This pin joins two levers of the toggle that holds a breaker closed, and also carries the roller by which the toggle is latched. From the toggle's middle plane, the inner lever is 8 mm wide with an 8 mm bushed bore, two outer links 4 thick with 8 mm holes are centred 6.2 to each side, and the roller, 9 wide, is centred 13.1 to the right on a 5 mm needle bearing that has no inner ring. A fault sends about 10 kN through the inner lever, of which 10 x sin 12° / sin 55° = 2.5 kN reaches the roller; a rubber buffer begins 13 to the left, and its steel seat, which the pin's head passes as the toggle trips, 12 to the left, and 400 pins a year are needed for indoor use.

The needles run straight on the pin, so it needs a hard, ground surface over a tough core. I turn it from 16MnCr5, case-harden it from head to clip groove, and grind both diameters.

The 7.94 journal carries the levers. Half of the 10 kN on each outer link bends it with 5 kN x (6.2 - 2) = 21 N m; on 49 mm³ that is 430 MPa.

The roller's end steps down to 4.99 to suit the bearing. Here 2.5 kN x 4.7 mm = 11.8 N m on 12 mm³ gives about 970 MPa. That is the pin's weak spot. It lasts only as long as the fault, but it has to be tested. A sharp inner corner just there would start a crack in the hard case, so I round it with a radius of 0.25, which clears the bearing; even so it about doubles the stress at the surface, so the test must be made on pins that have it.

The race is 9.4 long, so the 9 mm roller keeps a little float before the E-clip. The head is only 1.5 high and stands 3 clear of the buffer and 2 clear of its seat, more than the 0.65 that the pin can float to the left. The pin is blackened.

The model, in build123d:

```python
"""Latch pin. The needles of the latch roller run on its thin end.

Its origin is under the head, 8.4 to the left of the toggle's middle plane, and z points left.
"""

from build123d import *

PLATE = 4
PLAY = 0.06
MIDDLE_LINK_T = 8
TOGGLE_Y = (MIDDLE_LINK_T + PLATE) / 2 + 0.2
TOGGLE_GRIP = 2 * TOGGLE_Y + PLATE + 0.4
NEEDLE_BORE = 5
NEEDLE_L = 9
CLIP, PIN_END = {5: (4, 9, 0.7), 6: (5, 11, 0.7), 8: (6, 12, 0.7)}, 1.5
LATCH_GRIP = TOGGLE_GRIP + NEEDLE_L + 0.4


def outline(*points):
    """A polygon; a third number rounds that corner."""
    with BuildSketch() as sketch:
        corners = [p[:2] for p in points]
        clockwise = sum(a[0] * b[1] - a[1] * b[0] for a, b in zip(corners, corners[1:] + corners[:1])) < 0
        Polygon(*(corners[::-1] if clockwise else corners), align=None)
        for u, v, radius in (p for p in points if len(p) == 3):
            fillet(sketch.vertices().sort_by_distance((u, v, 0))[0], radius)
    return sketch.sketch


X, Y, Z = Vector(1, 0, 0), Vector(0, 1, 0), Vector(0, 0, 1)
WAYS = {"x": X, "y": Y, "z": Z}


def turned(*steps, bore=0, axis="z", edge=0, mode=Mode.ADD):
    """Revolves steps (diameter, from, to), given in rising order; edge chamfers both ends."""
    rim = [p for d, a, b in steps for p in ((d / 2, a), (d / 2, b))]
    if edge:
        (r0, a), (r1, b) = rim[0], rim[-1]
        rim = [(r0 - edge, a), (r0, a + edge), *rim[1:-1], (r1, b - edge), (r1 - edge, b)]
    section = outline((bore / 2, steps[0][1]), *rim, (bore / 2, steps[-1][2]))
    radial = Y if axis == "x" else X
    revolve(Plane((0, 0, 0), radial, radial.cross(WAYS[axis])) * section, Axis((0, 0, 0), WAYS[axis]), mode=mode)


groove, _, thick = CLIP[NEEDLE_BORE]
neck, race = -LATCH_GRIP - thick - 0.05, NEEDLE_BORE - 0.01
with BuildPart() as part:
    turned((race, neck - PIN_END, neck), (groove, neck, -LATCH_GRIP), (race, -LATCH_GRIP, -TOGGLE_GRIP), (8 - PLAY, -TOGGLE_GRIP, 0), (11, 0, 1.5), edge=0.4)
    # A sharp corner at the step would crack the hard case; this radius passes inside the bearing's lip
    fillet(part.edges().filter_by(GeomType.CIRCLE).sort_by_distance((race / 2, 0, -TOGGLE_GRIP))[0], 0.25)

result = part.part
```
